The removable plug of a surge protector takes its line current, up to one 50 kA impulse of 0.625 MJ/Ω, through a blade that also helps to hold the plug in its base. Measured from the top of the plug's deck and from the middle of its 11.2 x 1.9 mm slot, spring jaws 11 mm wide, set for 1.5 mm of thickness, grip 5.3 mm below the deck, and their floor lies at 10.9 mm; above, the spark gap's 8 mm stem end with its M5 thread and 11 mm washer sits 14.0 mm up and 4.1 mm to the rear, and a 1.6 mm circuit board has its underside 31.2 mm up, with a 3.1 mm solder hole 4.7 mm to the front. A wall stands 8.3 mm in front of the slot's middle, the deck must draw the blade out against up to 65 N, and 30,000 are made a year in all.

Current, grip and support all fit in one flat piece, so the blade is stamped from 1.5 mm copper without a bend and silvered for a low, steady contact resistance.

The narrowest section in the surge's path is the 11 x 1.5 mm end in the jaws. One impulse warms it by 0.625e6 x 1.8e-8 / ((16.5e-6)² x 3.45e6) = 12 K. It reaches 10.6 mm below the deck, 0.3 mm clear of the socket's floor, and its corners are cut back by 1.2 x 1.5 mm to find the slot.

Above the deck the blade widens to 18.6 mm. This makes two shoulders, 2.5 and 5.1 mm long, under which the deck lifts it. Less their rounded corners and the slot's play, they bear on 5.9 mm: 65 / (5.9 x 1.5) = 7 MPa on the plastic. The width also takes the 5.3 mm screw hole, with room for the washer all round.

At the top, a tab 2.4 mm wide passes the board and stands 1.2 mm above it for solder. Its diagonal of 2.8 mm enters the 3.1 mm hole, and the edges beside it carry the board.

CAD program (build123d, mm):

```python
"""Contact blade."""

from build123d import *

CUT = Mode.SUBTRACT
M5_CLEAR = 5.3
BLADE_Y = -6.8
BLADE_W = 11
BLADE_T = 1.5
BLADE_TIP_Z = 13.2
DECK_Z = 23.8
RIM_Y = (15.1, 16.5)
GAP_Y, GAP_Z = -2.7, 37.8
BOARD_Z = 55
BOARD_T = 1.6
BOARD_TOP = BOARD_Z + BOARD_T
BLADE_TAB_Y = -11.5
BLADE_TAB_W = 2.4


def around(middle, size):
    return middle - size / 2, middle + size / 2


def outline(points, mode=Mode.ADD):
    """A polygon that faces up, whichever way round its points run."""
    area = sum(a[0] * b[1] - b[0] * a[1] for a, b in zip(points, points[1:] + points[:1]))
    Polygon(*(points if area > 0 else points[::-1]), align=None, mode=mode)


def blade_outline(back):
    """A flat blade from its tip up the `back` edge, over the tab and down the front.

    x runs to the rear and y up; the slot's middle lies at x = BLADE_Y and the deck's top at y = DECK_Z.
    """
    (near, far), (left, right), front = around(BLADE_Y, BLADE_W), around(BLADE_TAB_Y, BLADE_TAB_W), 0.3 - RIM_Y[0]
    return [(far - 1.2, BLADE_TIP_Z), (far, BLADE_TIP_Z + 1.5), (far, DECK_Z), *back,
            (right, BOARD_Z), (right, BOARD_TOP + 1.2), (left, BOARD_TOP + 1.2), (left, BOARD_Z), (front, BOARD_Z),
            (front, DECK_Z), (near, DECK_Z), (near, BLADE_TIP_Z + 1.5), (near + 1.2, BLADE_TIP_Z)]


BLADE_OUTLINE = blade_outline([(GAP_Y + 6.5, DECK_Z), (GAP_Y + 6.5, BOARD_Z)])

with BuildPart() as blade:
    with BuildSketch() as flat:
        outline(BLADE_OUTLINE)
        columns = flat.vertices().group_by(Axis.X)
        fillet(columns[0] + columns[-1], BLADE_T / 2)
        with Locations((GAP_Y, GAP_Z)):
            Circle(M5_CLEAR / 2, mode=CUT)
    extrude(amount=BLADE_T)

result = blade.part
```
